In a hand-set prosthetic elbow, a locking pin stands beside the pivot and is moved in and out by a rod inside the pivot. Your part links the two. Datum: the frame's outer face and the pivot axis.

It slides 4.5 mm along an 11.96 mm steel pivot pin, away from the frame and back onto it. A 2 mm cross pin, 16 mm long, joins it to the rod 3.5 mm from the frame, square to the arm's length. It carries a 3 mm dowel, parallel to the pivot and 28 mm from it. The frame guides that dowel and takes its side load. Halfway, at 17 mm, a brake screw with its nut and a 12 mm spring washer stands 9.4 mm off the frame. A 14.8 mm coil spring bears on the arm 6 mm from the frame with up to 10 N. At the dowel there is room for 2.9 mm of thickness and, abreast of it, 18 mm of width. Beyond it a cover's curved wall closes in, with a round pocket for the arm's end, 7.8 mm across and centred on the dowel. The button adds about 18 N. Greased; 120 a year.

Loads are small, but the dowel must stay parallel to the pivot or it will bind. So hub, outline and both bores are milled from 6061 in one set-up. Grease lets the aluminium slide on the steel pin.

The hub is 17 mm across and 6 mm high, which seats the spring and contains the whole 16 mm cross pin. Its bore is 12.03 mm for a close sliding fit. From it runs a 2.5 mm plate that narrows to 8.1 mm abreast of the dowel, inside the room there, and ends in a 7 mm round about it, which clears the pocket by 0.4 mm.

The brake stands in the straight path between pivot and dowel. The plate therefore swells to 18 mm and has a 13 mm window, leaving half a millimetre round the spring washer and 2.5 mm of metal on each side. Dowel and cross pin are pressed into holes 0.02 mm under size.

The model, in CadQuery:

```python
"""Lock arm."""

import math
import cadquery as cq

PRESS = 0.02
LEAD_IN = 0.3
PIVOT_D = 12
LOCK_R = 28
BRAKE_R = 17
BRAKE_WINDOW = 13
ARM_HUB = 17
ARM_HUB_H = 6
ARM_T = 2.5
ARM_BELLY = 18
ARM_END = 7
CROSS_Z = 3.5
ARM_BORE = PIVOT_D + 0.03
PIN, JOINT_PIN = 2, 3


def hull(*circles):
    """The taut outline round circles (x, y, radius), given anticlockwise; radius 0 is a corner."""
    touch = []
    for (ax, ay, ar), (bx, by, br) in zip(circles, (*circles[1:], circles[0])):
        out = math.atan2(by - ay, bx - ax) - math.acos((ar - br) / math.hypot(bx - ax, by - ay))
        touch.append([(x + r * math.cos(out), y + r * math.sin(out)) for x, y, r in ((ax, ay, ar), (bx, by, br))])
    outline = cq.Workplane("XY").moveTo(*touch[0][0])
    for (_, b), (c, _), (_, _, radius) in zip(touch, (*touch[1:], touch[0]), (*circles[1:], circles[0])):
        outline = outline.lineTo(*b)
        if radius:
            outline = outline.tangentArcPoint(c, relative=False)
    return outline.close()


def bore(body, diameter):
    """A fitting hole with a lead-in at its mouth."""
    return body.cskHole(diameter, diameter + 2 * LEAD_IN, 90)


def arm_outline():
    return hull((0, 0, ARM_HUB / 2), (0, BRAKE_R, ARM_BELLY / 2), (0, LOCK_R, ARM_END / 2), (0, BRAKE_R, ARM_BELLY / 2))


arm = arm_outline().extrude(ARM_T)
arm = arm.union(cq.Workplane("XY").circle(ARM_HUB / 2).extrude(ARM_HUB_H))

# From the underside: local x runs along the arm
arm = arm.copyWorkplane(cq.Workplane("YX"))
arm = bore(arm.pushPoints([(0, 0)]), ARM_BORE)
arm = arm.pushPoints([(BRAKE_R, 0)]).hole(BRAKE_WINDOW)
arm = bore(arm.pushPoints([(LOCK_R, 0)]), JOINT_PIN - PRESS)

# Cross pin through the hub, its mouth cleared outward through the edge of the plate
pin_r = (PIN - PRESS) / 2
cross_bore = (
    cq.Workplane("XY", origin=(0, 0, CROSS_Z))
    .polyline([
        (-ARM_HUB, 0),
        (-ARM_HUB, pin_r),
        (ARM_HUB / 2 - LEAD_IN, pin_r),
        (ARM_HUB / 2, pin_r + LEAD_IN),
        (ARM_HUB, pin_r + LEAD_IN),
        (ARM_HUB, 0),
    ])
    .close()
    .revolve(360, (0, 0), (1, 0))
)
arm = arm.cut(cross_bore)

result = arm
```
